- Last intermediate gear before a toy-size car's wheel. It takes half the speed of its driver and must give a further 4:1.
- 10,000 needed a year (two per car).
- Axis: a fixed 2 mm steel pin. Heights z are from the housing's seam.
- Both mates turn on one parallel axis, 11.25 mm away, module 0.5, 20 degrees:
  - driver, 15 teeth, shift +0.2, z = 1.0 to 5.3;
  - driven, 36 teeth, shift -0.45, tip radius 9.33, root radius 8.15, z = 5.5 to 7.4.
- On the pin, another gear ends at z = 3.4; the housing wall is at z = 7.9.
- The driven gear carries up to 40 mN·m with the wheel stalled. This gear turns at about 640 rpm.
- Shaft play lets the centres move apart slightly. Greased and enclosed.

The 4:1 step against 36 teeth leaves only 9 teeth here, and these carry the highest tooth force in the box: 40 / 9 = 4.4 N.

Nine standard teeth would be undercut, so they are shifted by +0.45. With so few teeth, contact is short and shrinks further as play opens the centres. The tips therefore go out to 2.92 mm radius, 0.18 mm from the mate's roots. My own roots go in to 1.8 mm, which clears the mate's tips by 0.12 mm. I estimate a contact ratio of 1.1 at the loosest, still to be tested.

About 0.7 mm of wall remains around the 2.15 mm bore.

The 30-tooth wheel is 1.5 mm thick and ends at z = 5.0, half a millimetre below the 36-tooth gear that overlaps it. Acetal suits the small loaded teeth and the steel pin, and one moulding joins the two gears.

The part in build123d (millimetres):

```python
"""Third gear."""

from math import acos, copysign, cos, pi, radians, sin, tan
from build123d import *

LEAD_IN = 0.3
MODULE, PRESSURE, BACKLASH = 0.5, 20, 0.05
PINION_Z = 9
MIDDLE_Z = 30
PINION_SHIFT = 0.45
SMALL_SHIFT = 0.2
LAST_TIP = 2.92
LAST_ROOT = 1.8
PIN_BORE = 2.15
THIRD_LEVELS = (3.5, 5, 7.7)
LOW = (Align.CENTER, Align.CENTER, Align.MIN)
CUT = Mode.SUBTRACT


def rounds(d, z0, z1, at=((0, 0),), mode=Mode.ADD, draft=0, plane=Plane.XY):
    """Bosses or holes of diameter d at z0, which narrow toward z1 by the draft."""
    end = d - 2 * abs(z1 - z0) * tan(radians(draft))
    low, high = (d, end) if z1 > z0 else (end, d)
    with Locations(*[plane.location * Pos(x, y, min(z0, z1)) for x, y in at]):
        if draft:
            Cone(low / 2, high / 2, abs(z1 - z0), align=LOW, mode=mode)
        else:
            Cylinder(d / 2, abs(z1 - z0), align=LOW, mode=mode)


def bore(d, mouth, end, at=((0, 0),)):
    """A straight hole with a lead-in chamfer at its mouth."""
    rounds(d, mouth, end, at, CUT)
    rounds(d + 2 * LEAD_IN, mouth, mouth + copysign(LEAD_IN, end - mouth), at, CUT, 45)


def polar(r, angle):
    return r * cos(angle), r * sin(angle)


def half_tooth(r, teeth, shift, module=MODULE, backlash=BACKLASH):
    """Half the angle that an involute tooth takes up at radius r."""
    pitch_r, alpha = module * teeth / 2, radians(PRESSURE)
    here = acos(min(1, pitch_r * cos(alpha) / r))
    thickness = module * (pi / 2 + 2 * shift * tan(alpha)) - backlash
    return thickness / (2 * pitch_r) + (tan(alpha) - alpha) - (tan(here) - here)


def gear_outline(teeth, shift, z=0, tip=None, root=None, phase=0, module=MODULE, backlash=BACKLASH):
    """Involute spur teeth, the first on +x, or phase pitches further round."""
    pitch_r = module * teeth / 2
    root, tip = root or pitch_r - module * (1.25 - shift), tip or pitch_r + module * (1 + shift)
    start = max(root, pitch_r * cos(radians(PRESSURE)))
    flank = [(r, half_tooth(r, teeth, shift, module, backlash)) for r in (start, (start + tip) / 2, tip)]
    with BuildSketch() as tooth:
        with BuildLine():
            for side in (-1, 1):
                ThreePointArc(*[polar(r, side * half) for r, half in flank])
            ThreePointArc(*[polar(tip, side * flank[2][1]) for side in (-1, 0, 1)])
            Polyline(*[polar(r, side * flank[0][1]) for r, side in ((start, -1), (root - module / 2, -1), (root - module / 2, 1), (start, 1))])
        make_face()
    with BuildSketch(Plane.XY.offset(z)) as sketch:
        with PolarLocations(0, teeth, start_angle=360 * phase / teeth):
            add(tooth.sketch)
        Circle(root)
    return sketch.sketch


levels = THIRD_LEVELS
phase = 0.5
teeth = PINION_Z
shift = PINION_SHIFT
tip = LAST_TIP
root = LAST_ROOT

back, step, end = levels
with BuildPart() as gear:
    extrude(gear_outline(MIDDLE_Z, -SMALL_SHIFT, back, phase=phase), amount=step - back)
    extrude(gear_outline(teeth, shift, step, tip, root), amount=end - step)
    bore(PIN_BORE, back, end)

result = gear.part
```
